When a half nut drives along a screw from one side only, the thread flanks push the screw away from it. This part backs the screw on the other side.

Sizes are from the front face of the aluminium carriage and the screw axis. The screw is M10 x 1, greased, and turns at up to 130 rpm. The carriage has a 13 mm bore on the axis, 20 mm deep, ending at a shoulder with an 11 mm hole. The nut sits 4 to 21 mm behind the front face. It comes to within 2 mm of the axis on its side and needs that side free, as it slides in and out. Its axial thrust is 210 N at most, which gives about 121 N sideways on the screw. The part must stay put without screws. We build 1,000 carriages a year with one each.

A steel screw rubbing under grease calls for a bearing metal, and phosphor bronze suits the slow speed. The bush is turned and bored in one chucking, so that bore and seat run true, and then half of it is milled away.

The first 3.8 mm stay a full ring. That ends 0.2 mm short of the nut and keeps the bush round in its seat. Behind the ring only the half opposite the nut remains, 16.2 mm long, so the nut can slide freely.

The outside is 13.05 mm, a 0.05 mm press in the bore, and the 20 mm length seats on the shoulder. The bore is 10.1 mm before pressing. The press closes the ring by up to about 0.05 mm, which leaves the screw at least some 0.05 mm of play. Only the crests of the screw's thread touch the shell, 1/8 of each 1 mm pitch. At 121 N it sees 121 / (16.2 x 10 / 8) = 6 MPa, which greased phosphor bronze bears at this slow speed.

CAD program (FreeCAD, mm):

```python
"""Screw bush."""

import FreeCAD as App
import Part
from FreeCAD import Vector

STEADY_D, STEADY_PLAY, STEADY_PRESS, STEADY_EDGE = 13, 0.1, 0.05, 0.3  # the bush that backs the screw opposite the nut
STEADY_L = 20
STEADY_RING = 3.8
SCREW_D = 10


def sleeve(outside, inside, length, edge=0):
    tube = Part.makeCylinder(outside / 2, length).cut(Part.makeCylinder(inside / 2, length))
    if edge:
        tube = tube.makeChamfer(edge, [e for e in tube.Edges if isinstance(e.Curve, Part.Circle)])
    return tube


bush = sleeve(STEADY_D + STEADY_PRESS, SCREW_D + STEADY_PLAY, STEADY_L, STEADY_EDGE)
bush = bush.cut(Part.makeBox(STEADY_D, 2 * STEADY_D, STEADY_L, Vector(0, -STEADY_D, STEADY_RING)))

result = bush
Part.show(result)
```
